This tread bar lies across a 450 mm wide snow drum, outside two steel hoops, at a place where a spoke is fixed under each hoop. The hoops have a 251.5 mm outer radius, are 15 mm wide and stand 217.5 mm either side of the drum's middle; each has two M4 screws, 14 mm apart around the hoop, that clamp bar, hoop and spoke together. The next bars are centred 11.25° away. It must bite into snow, and bear a wheel's whole 253 N on a hard lump at mid-length. The yearly need is 96, and a bent one is replaced in camp.

Grip and bending strength both call for height, and low mass for thin walls. A stock 6061 channel gives all three: 32 mm wide, 13 mm high, 1.5 mm thick. Laid with its back on the hoops, it turns both legs outward as grousers.

On a lump at mid-length the moment is 253 × 435 / 4 = 27.5 N m. The section has about 130 mm³, so the stress is 212 MPa, below the alloy's 240. Twice that load would bend the bar, which is accepted for a piece that four screws release.

The 4.5 mm holes lie in the back, 14 mm apart, so the screw heads sit between the legs and out of the way of stones and ice.

Bars are sawn to 450 mm against a stop and drilled in a jig, which makes them interchangeable. The cut ends get a 0.3 mm edge break for the hands that fit them.

CAD program (FreeCAD, mm):

```python
"""Spoke slat. Lies over a pair of spokes, and is bolted through the hoops to them."""

import FreeCAD as App
import Part
from FreeCAD import Vector

CLEAR = {3: 3.4, 4: 4.5, 5: 5.5, 6: 6.6, 8: 9}  # clearance holes
EDGE_BREAK = 0.3  # brushed onto cut edges that a hand meets, where the piece is too long to tumble
DRUM_W = 450
SLAT_W, SLAT_H, SLAT_T = 32, 13, 1.5
HOOP_W = 15
BOLT_HOLE = CLEAR[4]
BOLT_SPAN = 14
RIVET_OUT = (DRUM_W - HOOP_W) / 2


def end_edges(piece):
    """The edges round both ends of a piece that lies along z."""
    box = piece.BoundBox
    return [e for e in piece.Edges if min(abs(e.CenterOfMass.z - z) for z in (box.ZMin, box.ZMax)) < 0.01]


SPOKE_SLAT_HOLES = [(i * BOLT_SPAN / 2, j * RIVET_OUT) for i in (-1, 1) for j in (-1, 1)]
holes = SPOKE_SLAT_HOLES
d = BOLT_HOLE

piece = Part.makeBox(SLAT_H, SLAT_W, DRUM_W, Vector(0, -SLAT_W / 2, -DRUM_W / 2))
piece = piece.cut(Part.makeBox(SLAT_H, SLAT_W - 2 * SLAT_T, DRUM_W, Vector(SLAT_T, SLAT_T - SLAT_W / 2, -DRUM_W / 2)))
piece = piece.makeChamfer(EDGE_BREAK, end_edges(piece))
piece = piece.cut([Part.makeCylinder(d / 2, SLAT_T, Vector(0, y, z), Vector(1, 0, 0)) for y, z in holes])

result = piece
Part.show(result)
```
